Background: a 3.0 mm fibre cable is tied to its plug through aramid yarn, which is laid over a metal spigot. This part clamps the yarn there and holds the cable's jacket as well.

Along the cable from the plug's rear face, in mm:

- Collar, 4.4 diameter, ending at 1.4.
- Spigot, 3.6 diameter, from 1.4 to 5.1, with two yarn grooves, 0.6 wide and 0.15 deep, starting at 2.2 and 3.6.
- Cable jacket behind the spigot, backed from inside by a hard 1.9 tube as far as 8.3.
- A rubber boot with a 4.0 bore is pushed over afterwards and must grip this part; it cannot pass anything much thicker than the collar.

Load: 90 N along the cable. The fibres inside must not be crushed. Yearly need: 150,000.

The part must close permanently on two diameters without cracking, which calls for ductile metal. I cut it from brass C260 tube, slide it over the yarn and crimp it in place. It is drawn as crimped.

It butts on the collar at 1.4 and runs to 7.6, which keeps the whole jacket crimp over the hard inner tube, so the squeeze does not reach the fibres. Over the spigot the bore closes to 3.7. At 3.6, the spigot's own diameter, the yarn would have no room on the lands beside the grooves, and a crimp closed that far would cut it. The gap of 0.05 all round has 0.57 mm², enough for four aramid yarns of 1,580 dtex at 0.11 mm² each. They fill 77% of it, so the ring clamps them on the lands. Over the grooves the gap is 0.2 and the yarn is not pressed; only the grooves' edges add to the hold there. A cable with more yarn needs a wider crimp. Behind the spigot it narrows to 2.7 and bites 0.15 into the jacket all round.

The wall is 0.4. That makes the front 4.5 across, 0.05 proud of the collar all round. The boot still slides over both and grips the ring with 0.25 of squeeze per side. Even if the narrow end carried the full 90 N, its 3.9 mm² would see 23 MPa. Whether the yarn slips is for a pull test.

The model, in CadQuery:

```python
"""Crimp ring. As crimped: on the yarn over the spigot, and on the jacket behind it"""

import cadquery as cq

CABLE_D = 3.0
NECK_D = 4.4
SPIGOT_D = 3.6
SPIGOT_L = 5.1
YARN_GAP = 0.05  # room for the aramid yarn on the spigot's lands, all round
RING_Y, RING_NECK, RING_BITE = (1.4, 7.6), 5.8, 0.15  # crimp ring, where it has closed on the jacket, and how deep


wall, jacket = (NECK_D - SPIGOT_D) / 2, CABLE_D / 2 - RING_BITE
bore = [(SPIGOT_D / 2 + YARN_GAP, RING_Y[0]), (SPIGOT_D / 2 + YARN_GAP, SPIGOT_L), (jacket, RING_NECK), (jacket, RING_Y[1])]
ring = (
    cq.Workplane("XY")
    .polyline([*bore, *[(r + wall, y) for r, y in bore[::-1]]])
    .close()
    .revolve(360, (0, 0, 0), (0, 1, 0))
)

result = ring
```
